In a small motorised slide, an M6 x 1 steel screw drives a zinc body through a pair of these parts, back to back in one pocket, each working in one direction. The pocket is open at the top, 12.03 mm long along the screw and 15.4 mm wide, with 3.2 mm corner radii in plan and a floor 4.7 mm below the screw's axis. Its end walls have 7 mm holes for the screw. Through one wall come two M3 set screws, 6 mm either side of the axis, which push the nearer part away until all thread play is gone. A stall loads one part with 550 N, and normal work with about 100 N, in grease. The part mustn't turn, or bend the screw sideways. With two slides in a product, 8,000 are used a year.

The pocket's round corners decide the shape. A full-width block would ride up on the 3.2 mm radii, so a nose 8.4 mm wide and 3 mm long reaches the end wall between them. Behind it is a flange 15 mm wide and 2.3 mm thick. Its shoulders take the two set screws, and its width keeps the nut from turning.

The section is 15 x 9 mm, which leaves 0.2 mm on each side and below, so the nut follows the screw and doesn't bend it. Two nuts take up 10.6 mm of the pocket, and the rest is room for adjustment.

At a stall one nut's nose bears on 37 mm² with 15 MPa, or the other's shoulders bear on two 2 mm screw tips with 88 MPa. In normal work the thread sees 100 N on about 45 mm², or 2.2 MPa. Brass suits a steel screw. I saw the nut from drawn flat, mill nose and shoulders, and tap it square to them.

The model, in FreeCAD:

```python
"""Drive nut."""

import FreeCAD as App
import Part
from FreeCAD import Vector

LEAD_D = 6
LEAD_IN = 0.3
NUT_W, NUT_H, NUT_R, NUT_FLANGE = 15, 9, 0.5, 2.3  # drawn flat with round edges
NOSE_W, NOSE_L = 8.4, 3

flange = Part.makeBox(NUT_FLANGE, NUT_W, NUT_H, Vector(-NUT_FLANGE, -NUT_W / 2, -NUT_H / 2))
corners = [e for e in flange.Edges if abs(e.CenterOfMass.x + NUT_FLANGE / 2) < 1e-6]
flange = flange.makeFillet(NUT_R, corners)

nose = Part.makeBox(NOSE_L, NOSE_W, NUT_H, Vector(0, -NOSE_W / 2, -NUT_H / 2))
nut = flange.fuse(nose).removeSplitter()

bore = Part.makeCylinder(LEAD_D / 2, NUT_FLANGE + NOSE_L, Vector(-NUT_FLANGE, 0, 0), Vector(1, 0, 0))
nut = nut.cut(bore)
for x, direction in ((NOSE_L, Vector(-1, 0, 0)), (-NUT_FLANGE, Vector(1, 0, 0))):
    countersink = Part.makeCone(LEAD_D / 2 + LEAD_IN, LEAD_D / 2, LEAD_IN, Vector(x, 0, 0), direction)
    nut = nut.cut(countersink)

result = nut.removeSplitter()
Part.show(result)
```
